- Keeps two ball bearings in the housing of an exoskeleton's lift joint.
- Datum: the joint's axis and the bearings' upper face, which is flush with the housing's deck.
- Bearings: outer rings 52 across, 50 inside the shoulder.
- Housing: recess 63.4 across, open upward.
- Turning inside it: a hub, 46 across.
- Above: a magnet ring, 50 across, runs from 2.5 up. A sensor lies across the recess at 2.0, so nothing may rise beyond that.
- Load: up to 100 N along the axis, if the wearer pushes sideways as hard as the joint lifts.
- Clean, with some grease; 5 to 35 °C outside.
- 600 needed a year.

Only 2.0 mm of height is free under the sensor, so this is a flat ring of 2 mm sheet with sunk screws. An M2.5 countersunk head needs 1.45 of that.

The bore is 49. It overlaps the 52 mm outer rings by 1.5 all round, and leaves 1.5 to the turning hub. The outside, 63, drops into the recess with 0.2 to spare.

Six screws sit on a 56 circle, just outside the bearing. Their heads are 5.6 across and leave 0.7 of metal at either edge, so the bore couldn't grow much, nor the outside shrink. 100 N along the axis is about 17 N per screw, which is why soft 5052 sheet will do.

The ring is cut by laser, then drilled and countersunk. Turning it from bar would waste most of the metal.

CAD program (build123d, mm):

```python
"""Clamp ring. Z is the joint's axis; the bearings' upper face, on which the ring lies, is at z = 16.5 (DECK_Z)."""

import functools
import math
from build123d import *

MAIN_BEARING = (40, 52, 7)
BEARING_Z = 2.5
CLAMP_RING, CLAMP_BOLT_R = (49, 63, 2), 28
CLEARANCE = {2: 2.2, 2.5: 2.7, 3: 3.4, 4: 4.5, 5: 5.5}


def polar(r, angle, about=(0, 0)):
    return about[0] + r * math.cos(math.radians(angle)), about[1] + r * math.sin(math.radians(angle))


def level(z, up=1):
    """The plane at z that looks up or down; x and y are the piece's own when it looks up."""
    return Plane((0, 0, z), x_dir=(1, 0, 0), z_dir=(0, 0, up))


def turned(profile):
    """The solid of revolution of (radius, z) corners."""
    return Solid.revolve(Face(Wire.make_polygon([(r, 0, z) for r, z in profile])), 360, Axis.Z)


def sink(plane, spots, profile, flip=False):
    """Holes of (diameter, depth) steps into the face on plane. flip: the spots are the piece's x and y, and the face looks down."""
    tool = turned([(0, 0), *[(d / 2, -depth) for d, depth in profile], *([(0, -profile[-1][1])] if profile[-1][0] else [])])
    add([plane.location * Pos(x, -y if flip else y) * tool for x, y in spots], mode=Mode.SUBTRACT)


def countersunk(d, depth):
    """For ISO 10642 heads, which are 2.24 d across."""
    return [(2.24 * d, 0), (CLEARANCE[d], (2.24 * d - CLEARANCE[d]) / 2), (CLEARANCE[d], depth)]


CLAMP_SCREWS = [polar(CLAMP_BOLT_R, 30 + 60 * k) for k in range(6)]
DECK_Z = BEARING_Z + 2 * MAIN_BEARING[2]


@functools.cache
def make_clamp_ring():
    with BuildPart() as clamp:
        with BuildSketch(level(DECK_Z)):
            Circle(CLAMP_RING[1] / 2)
            Circle(CLAMP_RING[0] / 2, mode=Mode.SUBTRACT)
        extrude(amount=CLAMP_RING[2])
        sink(level(DECK_Z + CLAMP_RING[2]), CLAMP_SCREWS, countersunk(2.5, CLAMP_RING[2]))
    return clamp.part


result = make_clamp_ring()
```
